- A levelling screw works between two coil springs. One seat at each spring's outer end passes the screw's force to the spring, and must stand still while the screw is turned by hand.
- Screw shank: 25 mm.
- Thrust bearing: 25 × 47 × 15 mm, pressed on by a 46 mm collar at one seat and by an M24 nut, 42 mm over its corners, at the other.
- Springs: 82 mm outside; 56 and 58 mm inside.
- The inner end must serve as a flat steel stop, at least 44 mm across, for a tube or sleeve inside the spring. At the lower spring the tube is welded to it.
- Load: 7.1 kN from the spring; about 15 kN through the stop on bumps.
- Rain and dust. Height is short.
- 400 a year, one shape for both ends.

Stacking bearing and seat would cost 15 mm of height, so I sink the bearing inside the spring. The seat is a cup turned from S355 and zinc-plated. The lower one is plated after its tube is welded on, as zinc spoils the weld and gives off harmful fumes.

An 82 mm flange, 6 mm thick, carries the spring. A 54 mm spigot guides both spring sizes. The pocket is 47.03 mm wide and 21 mm deep: 15 mm for the bearing and 6 mm that takes in the collar or nut. At the lower end this shelters the bearing's edge. The upper cup opens upward, and rain can get in by the 0.5 mm gap round the collar, so the bearings must be packed with water-resistant grease.

This leaves a 3.5 mm wall round the pocket. If that wall alone took the flange's bending, 7.1 kN acting 9.25 mm outside it would give about 205 MPa, plus 13 MPa of direct pull. That is safe in S355.

Below the pocket an 11 mm floor ends in the flat stop face, so bump loads go straight from bearing to stop and bypass the wall. The 26 mm bore leaves 0.5 mm round the shank.

The model, in OpenSCAD:

```openscad
// Spring seat. Stands still on its spring; the screw turns on a thrust bearing in its pocket.

$fn = 96;

THRUST_D = 47;
THRUST_H = 15;
SPRING_D = 82;
SEAT_T = 6;
SEAT_L = 32;
SPIGOT_D = 54;
SEAT_POCKET = THRUST_D + 0.03;
STOP_TUBE = [44, 26];

floor_z = SEAT_T + THRUST_H;
bore = STOP_TUBE[1] / 2;
eps = 0.01;

difference() {
    union() {
        cylinder(h = SEAT_T, d = SPRING_D);
        cylinder(h = SEAT_L, d = SPIGOT_D);
    }
    translate([0, 0, -eps])
        cylinder(h = floor_z + eps, d = SEAT_POCKET);
    translate([0, 0, -eps])
        cylinder(h = SEAT_L + 2 * eps, r = bore);
}
```
